Please design the bottom half of a dry electronics hull for an underwater vehicle. It works at 50 m in fresh water, 0.49 MPa from outside, for a few hours at a time.

Take the hull's seam plane as datum, depths downward. The shell stands on a ring land at depth 10, 6 mm wide, whose outside is 520 x 460 mm with 85 mm corners. The ring's rib, 488 x 428 mm with 69 mm corners, reaches depth 20 inside the shell and needs at least 1 mm for elastic adhesive. Three 6 mm bulkheads cross the hull at its middle and 116 mm either side. They reach depth 71.5 and are bedded in 1 to 2 mm of resin.

Fourteen connectors with 11.11 mm stems and one gauge fitting with a 13.16 mm stem go through the floor. Stems are 20 mm long and take 6 mm nuts inside. Hexagons are 19 mm across flats. The frame leaves 524 x 464 mm, and a beam passes at depth 103. We need four a year.

The shell is polycarbonate sheet, formed hot over a plug. Four a year justify a simple plug but not a mould. The floor cools on the plug and hardly stretches, while the sheet round it grows from 1315 to 2163 cm², 1.64 times. Sheet of 12 mm would so leave sides of about 7 mm, with less than 1 mm of the rim on the land. The sheet must therefore be 20 mm thick, which leaves 20 / 1.64 = 12.2 mm on average in the sides, and be clamped well outside the plug to draw in more. The outside is then milled to the 12 mm wall, floor included, with the shell still on its plug.

The wall is 12 mm. Between bulkheads the clear span is 110 mm, so bending stress is 0.49 × 110² / (2 × 12²) = 21 MPa, about a third of the yield. It also leaves 8 mm of each 20 mm stem for the 6 mm nut.

Edges and corners have an 85 mm outside radius, which spreads the sheet's stretch and carries pressure better than a flat side. The inside floor lies at depth 73, leaving 1.5 mm for the bulkheads' resin. The rim is routed flat at depth 10 to sit on the land.

A flat of 350 x 290 mm remains in the floor, and all fittings seal there. The connectors have 11.4 mm holes in two rows of seven, 140 mm either side of the middle and 38 mm apart, clear of the bulkheads. The gauge fitting has a 13.5 mm hole near one corner.

The part in OpenSCAD (millimetres):

```openscad
// Lower shell. Drawn bottom up, as it lies on its tool.

$fn = 128;
eps = 0.01;

HULL_L = 520;
HULL_W = 460;
HULL_R = 85;
HULL_WALL = 12;
FLAT_X = HULL_L / 2 - HULL_R;
FLAT_Y = HULL_W / 2 - HULL_R;
RING_T = 8;
BOND_LINE = 2;
PORT_X = 140;
PORT_PITCH = 38;
PORT_COUNT = 7;
PORT_CLEAR = 11.4;
GAUGE_AT = [163, 133];
GAUGE_CLEAR = 13.5;
SIDES = [-1, 1];

PORTS = [for (s = SIDES, k = [0 : PORT_COUNT - 1])
    [s * PORT_X, (k - floor(PORT_COUNT / 2)) * PORT_PITCH]];

// A round hole along -z that starts a little above its mouth.
module bore(d, depth, above = 1) {
    translate([0, 0, -depth])
        cylinder(d = d, h = depth + above);
}

// One corner of the hull, turned about its own axis, from height bottom up to r.
module hull_corner(r, bottom) {
    land = 0.01;
    edge_r = r - land;
    start = asin((bottom - land) / edge_r);
    steps = $fn / 4;
    rotate_extrude()
        polygon(concat(
            [[0, bottom]],
            [for (i = [0 : steps])
                let (a = start + (90 - start) * i / steps)
                [land + edge_r * cos(a), land + edge_r * sin(a)]],
            [[0, r]]
        ));
}

// The upper half of a rounded box with edge radius r, cut off at height bottom.
module hull_body(r, bottom) {
    hull()
        for (sx = SIDES, sy = SIDES)
            translate([sx * FLAT_X, sy * FLAT_Y, 0])
                hull_corner(r, bottom);
}

module shell_blank() {
    difference() {
        hull_body(HULL_R, RING_T + BOND_LINE);
        hull_body(HULL_R - HULL_WALL, RING_T + BOND_LINE - eps);
    }
}

difference() {
    shell_blank();
    for (p = PORTS)
        translate([p[0], p[1], HULL_R])
            bore(PORT_CLEAR, HULL_WALL + 1);
    translate([GAUGE_AT[0], GAUGE_AT[1], HULL_R])
        bore(GAUGE_CLEAR, HULL_WALL + 1);
}
```
